Design the part that closes the top of a small robot's chassis and carries its electronics tower. Datum is the midpoint between the two front frame screws, y to the rear.

- Frame: threaded M3 points at x ±57, y 0 and 123, in flanges that also have M3 slots at x ±57, y 13.5 to 53.5 and 64.5 to 110.5. Teachers bolt sensors there, so keep them usable.
- Tower walls: M3 screws from below at x ±30, y -1 and 112.
- Computer carrier: four nylon posts with M3 studs, screwed in from above at x ±30, y 24.5 and 87.5.
- Leads: two rubber grommets for 15 mm holes in 2 mm sheet, at x 0, y 15.5 and 96.5.

The computer sits over y 56 and needs air from below. The tower weighs about 0.4 kg and sees 5 g. The chassis is 134 mm wide outside. Make 1,000 a year.

All the neighbours lie on one plane, so this stays a flat plate: 5052, 2 mm, laser-cut and anodised. The grommets ask for that thickness. At 128 × 144 mm it covers all the screw points and stays inside the chassis width.

Frame and wall screws pass through 3.4 mm holes. The nylon posts need a thread from above, so four M3 clinch nuts are pressed in from below.

An opening of 55 × 57 mm under the computer lets air up. Its size comes from what surrounds it: 4.5 mm of metal remains to each grommet hole.

The flange slots are repeated in the plate, 3.4 mm wide, so an M3 screw passes both sheets. More slots of that width lie further in. There is also one wide slot, 13 mm, at the left front.

The load is small: 0.4 kg at 5 g is 20 N, spread over four wall screws and four posts.

The model, in CadQuery:

```python
"""Upper deck. y = 0 lies 10 mm behind the brief's datum, so each y here is 10 less than in the brief; the plate's underside is at z = 116.5."""

import cadquery as cq

SIDES = (1, -1)  # left, right
FRAME_T = 2
M3_FREE = 3.4
CLINCH_HOLE = 4.2
GROMMET_HOLE = 15
SIDE_TOP = 116.5
DECK_Z, DECK_Y, DECK_HALF = SIDE_TOP + FRAME_T, (-21, 123), 64
DECK_SCREW_X, DECK_SCREW_Y, DECK_SLOTS_Y = 57, (-10, 113), [(3.5, 43.5), (54.5, 100.5)]
CABLE_WAYS = [(0, 5.5), (0, 86.5)]
AIR_WAY = (55, 57)  # in the upper deck under the computer
HOOD_FOOT_X = 30
HOOD_FOOT_Y = (-11, 102)
CARRIER_POSTS = [(s * 30, y) for s in SIDES for y in (14.5, 77.5)]
COMPUTER_Y = 46


def plate(width, length, y, radius):
    """A round-cornered plate of the deck's thickness, centred on x = 0 and the given y."""
    return (
        cq.Workplane("XY", origin=(0, y, SIDE_TOP))
        .rect(width, length)
        .extrude(FRAME_T)
        .edges("|Z")
        .fillet(radius)
    )


def both(points):
    """Each (x, v) point on the left and on the right."""
    return [(s * x, v) for s in SIDES for x, v in points]


screws = [(DECK_SCREW_X, y) for y in DECK_SCREW_Y] + [(HOOD_FOOT_X, y) for y in HOOD_FOOT_Y]
deck = (
    plate(2 * DECK_HALF, DECK_Y[1] - DECK_Y[0], sum(DECK_Y) / 2, 2)
    .faces(">Z")
    .workplane(origin=(0, 0, DECK_Z))
    .tag("top")
    .pushPoints(both(screws))
    .hole(M3_FREE)
    .workplaneFromTagged("top")
    .pushPoints(CARRIER_POSTS)
    .hole(CLINCH_HOLE)
    .workplaneFromTagged("top")
    .pushPoints(CABLE_WAYS)
    .hole(GROMMET_HOLE)
)

# Round-ended slots along y: x, the y of the two end centres, width
rows = [(DECK_SCREW_X, ys) for ys in DECK_SLOTS_Y] + [(33, (24, 44)), (33, (54, 68)), (33, (85, 93))]
slots = [(x, ys, M3_FREE) for x, ys in both(rows)] + [(-46, (9, 25), M3_FREE), (44, (5, 28), 13)]
for x, (y0, y1), w in slots:
    deck = (
        deck.workplaneFromTagged("top")
        .pushPoints([(x, (y0 + y1) / 2)])
        .slot2D(y1 - y0 + w, w, 90)
        .cutThruAll()
    )

result = deck.cut(plate(AIR_WAY[0], AIR_WAY[1], COMPUTER_Y, 5))
```
